The rim of a 20 mm coin cell is rolled onto its gasket by this fixed die as the lower die rises into it. Heights are measured downward from the crosshead's underside.
- Crosshead: a seat 28 H7, 13 deep, whose floor takes the force. A locking pin with a nose of 3 mm radius enters it from the front, 8.5 above the underside.
- Lower die: a stop sleeve with a 29.2 opening meets this die at 13 below the crosshead. A 19.92 core stands 3.5 above the sleeve and must not touch.
- Cell: can 19.96 across, allowed to swell to about 20.1; cap 17.7 across at most; up to 3.2 high.
- Ejector: a 17.8 stem 12 long, flush with the die's face, under a 20.6 head 4 thick. It must lift at least 4 mm.
- The die comes out after one screw is slackened.
- Load 13.2 kN; 15.8 kN in a fault.
- Wiped with alcohol. 300 a year.

The cavity does the work. It is 20.1 across and 4 deep, and a shoulder of 0.8 radius rolls the rim inward. A 20 degree mouth, 20.8 wide, centres the can, and 1 degree of draft lets it go. With the sleeve on the die's face, 0.5 mm remains between roof and core, so an empty stroke does no harm.

The head is 34 across because a plain 28 mm shank would slip into the sleeve's 29.2 opening. It stays 3.5 below the crosshead, so the shank's end carries the force on the seat's floor.

An 18 mm bore guides the ejector, and a 21 mm counterbore, open to the top, gives its head 10 mm of lift. A round groove takes the locking pin at any angle of the die. The steel is thinnest there, 26.4 outside and 21 inside: 15,800 / 201 = 79 MPa.

D2 is turned, hardened in air to 60 HRC, then ground on shank, faces and cavity.

The part in CadQuery (millimetres):

```python
"""Upper die. z runs up from the die's lower face, which lies 13 below the crosshead's underside."""

import math
import cadquery as cq

EDGE, FINE_EDGE = 0.5, 0.3  # broken edges of machined pieces
ROOT_R = 0.5  # inside corners of hardened pieces
SLIP = 0.03  # play of a spigot in its H7 seat
FOOT_H = 12
CABINET_H = 150
BASE_Z, BASE_T = FOOT_H + CABINET_H, 15
DECK_Z = BASE_Z + BASE_T
COLUMN_L = 180
COLUMN_RECESS = 2
CROSSHEAD_Z = DECK_Z + COLUMN_L - 2 * COLUMN_RECESS
PLATEN_Z, PLATEN_T = 233, 17
BLOCK_T = 20
BLOCK_GAP = 1
BLOCK_Z = PLATEN_Z + PLATEN_T + BLOCK_GAP
CAVITY_D = 20.1
CAVITY_H = 4
CRIMP_R = 0.8
CAVITY_DRAFT, MOUTH_ANGLE, MOUTH_H = 1, 20, 0.8  # the mouth centres the can, and the draft lets it go
THROAT_D = CAVITY_D + 2 * (CAVITY_H - CRIMP_R - MOUTH_H) * math.tan(math.radians(CAVITY_DRAFT))
MOUTH_D = THROAT_D + 2 * MOUTH_H * math.tan(math.radians(MOUTH_ANGLE))
DIE_Z = BLOCK_Z + BLOCK_T
SLEEVE_H = 40
RING_PROUD = 5
SLEEVE_LIP = 4
RING_FLANGE_T = 4
RING_H = RING_FLANGE_T + SLEEVE_LIP + RING_PROUD
RING_Z = DIE_Z + SLEEVE_H + RING_PROUD - RING_H
DIE_GAP = 24
UPPER_DIE_Z = RING_Z + RING_H + DIE_GAP
UPPER_DIE_D, UPPER_DIE_HEAD, SHANK_D, SHANK_SEAT = 34, 9.5, 28, 13
UPPER_DIE_H = CROSSHEAD_Z + SHANK_SEAT - UPPER_DIE_Z
DIE_LOCK_H = 8.5
LOCK_PIN_NOSE = 3
SHANK_GROOVE_D = 26.4
SHANK_GROOVE_H = CROSSHEAD_Z + DIE_LOCK_H - UPPER_DIE_Z
EJECTOR_D, EJECTOR_L = 18, 12  # wider than the cell's cap, so that the steel die cannot short the cell
EJECTOR_HEAD_D = 21


def rims(part, *places):
    """The round edges about the z axis at each (diameter, z)."""
    return part.edges("%CIRCLE").filter(
        lambda e: any(abs(2 * e.radius() - d) < 0.2 and abs(e.Center().z - z) < 0.01 for d, z in places)
    )


die = (
    cq.Workplane("XY")
    .circle(UPPER_DIE_D / 2)
    .extrude(UPPER_DIE_HEAD)
    .faces(">Z")
    .workplane()
    .circle((SHANK_D - SLIP) / 2)
    .extrude(UPPER_DIE_H - UPPER_DIE_HEAD)
    .faces(">Z")
    .workplane()
    .cboreHole(EJECTOR_D, EJECTOR_HEAD_D, UPPER_DIE_H - EJECTOR_L)
)

wall, roof = (CAVITY_D / 2, CAVITY_H - CRIMP_R), (CAVITY_D / 2 - CRIMP_R, CAVITY_H)
shoulder = (roof[0] + CRIMP_R * math.sqrt(0.5), wall[1] + CRIMP_R * math.sqrt(0.5))
cavity = (
    cq.Workplane("XZ")
    .polyline([(0, CAVITY_H), (0, 0), (MOUTH_D / 2, 0), (THROAT_D / 2, MOUTH_H), wall])
    .threePointArc(shoulder, roof)  # the shoulder that rolls the can's rim
    .close()
    .revolve(360, (0, 0, 0), (0, 1, 0))
)
die = die.cut(cavity)

die = rims(die, (SHANK_D, UPPER_DIE_HEAD), (EJECTOR_HEAD_D, EJECTOR_L)).fillet(ROOT_R)
die = rims(die, (UPPER_DIE_D, 0), (UPPER_DIE_D, UPPER_DIE_HEAD), (SHANK_D, UPPER_DIE_H)).chamfer(EDGE)
die = rims(die, (EJECTOR_HEAD_D, UPPER_DIE_H), (EJECTOR_D, EJECTOR_L)).chamfer(FINE_EDGE)

groove = (
    cq.Workplane("XZ")
    .moveTo(SHANK_GROOVE_D / 2 + LOCK_PIN_NOSE, SHANK_GROOVE_H)
    .circle(LOCK_PIN_NOSE)
    .revolve(360, (0, 0, 0), (0, 1, 0))
)
die = die.cut(groove)  # takes the lock pin's nose

result = die
```
